A round capsule is closed by this part, which joins the upper pole to the capsule's rim. The pole has to settle slightly under its clamp without passing that load to the rim.

All heights are from the bottom face. The copper pole has a collar 34 mm across with its top at 19.9 mm; above that it is 30 mm across and ends at 21 mm, where a wide flat heat sink lies. The pole is brazed in first. The rim is 0.6 mm copper with its top at 17.8 mm, flat from 48.2 to 50.5 mm across. Outside that it slopes down at 35° into a trough at 53.2 mm, and it ends at 55 mm. The joint with it runs on a 50 mm circle. These are the rim's sizes once it is joined; before that, all of it outside the circle lies 0.2 mm nearer the centre.

Silicon and rubber are inside by then, so this last joint must be made cold. It must be gas-tight from −50 to 125 °C. We build 20,000 capsules a year, with one in each.

A cold, gas-tight joint to a copper rim is made by squeezing like metal together, so the lid is 0.6 mm oxygen-free copper, blanked, dished, pierced and nickel plated.

Its 30.2 mm hole drops over the pole and rests on the collar with a 1.9 mm braze land. The crown's top is then at 20.5 mm, 0.5 mm below the sink. Beyond the crown the sheet slopes down at 45° to the rim. The free span between collar and weld is 8 mm of thin sheet, which flexes as the pole settles.

The weld land lies flat on the rim. Ring dies with a 0.4 mm nose reduce the two sheets from 1.2 to 0.3 mm on the 50 mm circle. The land keeps its full thickness until that stroke, because the weld depends on how far the copper is made to flow.

Outside the weld a skirt turns down at 35°. It is pressed to 52.0 mm across, and the stroke pushes it out with the rim, to 52.4 mm. It sits on the rim's slope and centres the lid before the dies close.

The model, in FreeCAD:

```python
"""Lid, as the weld's two dies leave it. It is pressed without the groove, its land a full 0.6 mm thick,
and with the skirt's bend and edge 0.2 mm nearer the axis."""

from math import copysign, radians, tan

import FreeCAD as App
import Part
from FreeCAD import Vector

HEIGHT = 21
CATHODE_D = 30
PROUD = 0.5  # each pole face over its sheet
BRAZE_GAP = 0.2  # on the diameter
RIM_T = 0.6
BEND_R = 0.9
CROWN_D, SLOPE_D, LID_D = 42.6, 46.8, 52.4
SKIRT_D = 51.1
SKIRT_ANGLE = 35
WELD_Z, WELD_D, WELD_W, WELD_FLANK = 17.8, 50, 0.4, 15
WELD_WEB = 0.3  # what is left of both sheets
SEAT_Z = HEIGHT - PROUD - RIM_T


def revolved(edges):
    """The solid of revolution about Z of a closed profile in the XZ plane."""
    return Part.Face(Part.Wire(edges)).revolve(Vector(0, 0, 0), Vector(0, 0, 1), 360)


def pressing(middle, thickness=RIM_T, radius=BEND_R):
    """A ring of sheet, from the corners (radius, height) of its middle line; it is trimmed upright at the last one."""
    points = [Vector(r, 0, z) for r, z in middle]
    directions = [(b - a).normalize() for a, b in zip(points, points[1:])]
    normals = [Vector(-d.z, 0, d.x) for d in directions]

    bends = []  # centre, signed radius and the normals at the start, middle and end of each bend
    for i, corner in enumerate(points[1:-1]):
        before, after = directions[i], directions[i + 1]
        n1, n2 = normals[i], normals[i + 1]
        turn = copysign(radius, after.dot(n1))
        start = corner - before * (radius * tan(before.getAngle(after) / 2))
        bends.append((start + n1 * turn, turn, (n1, (n1 + n2).normalize(), n2)))

    def side(offset):
        """The edges of one face of the sheet, with their first and last points."""
        first = points[0] + normals[0] * offset
        last = points[-1] + Vector(0, 0, offset / normals[-1].z)
        edges, at = [], first
        for centre, turn, across in bends:
            a, b, c = [centre + n * (offset - turn) for n in across]
            edges += [Part.LineSegment(at, a).toShape(), Part.Arc(a, b, c).toShape()]
            at = c
        edges.append(Part.LineSegment(at, last).toShape())
        return edges, first, last

    upper, upper_first, upper_last = side(thickness / 2)
    lower, lower_first, lower_last = side(-thickness / 2)
    return revolved(upper + [Part.LineSegment(upper_last, lower_last).toShape()]
                    + lower[::-1] + [Part.LineSegment(lower_first, upper_first).toShape()])


def lid_line():
    """The crown, a slope, the weld land and the skirt."""
    crown, rim = SEAT_Z + RIM_T / 2, WELD_Z + RIM_T / 2
    skirt = SKIRT_D / 2 + RIM_T * tan(radians(SKIRT_ANGLE / 2))
    return [((CATHODE_D + BRAZE_GAP) / 2, crown), (CROWN_D / 2, crown), (SLOPE_D / 2, rim), (skirt, rim),
            (LID_D / 2, rim - tan(radians(SKIRT_ANGLE)) * (LID_D / 2 - skirt))]


middle = lid_line()

inner, outer, nose = (WELD_D - WELD_W) / 2, (WELD_D + WELD_W) / 2, WELD_Z + WELD_WEB / 2
flank = RIM_T * tan(radians(WELD_FLANK))
die = revolved(Part.makePolygon([
    Vector(inner, 0, nose), Vector(outer, 0, nose),
    Vector(outer + flank, 0, nose + RIM_T), Vector(inner - flank, 0, nose + RIM_T),
    Vector(inner, 0, nose),
]).Edges)

result = pressing(middle).cut(die)
Part.show(result)
```
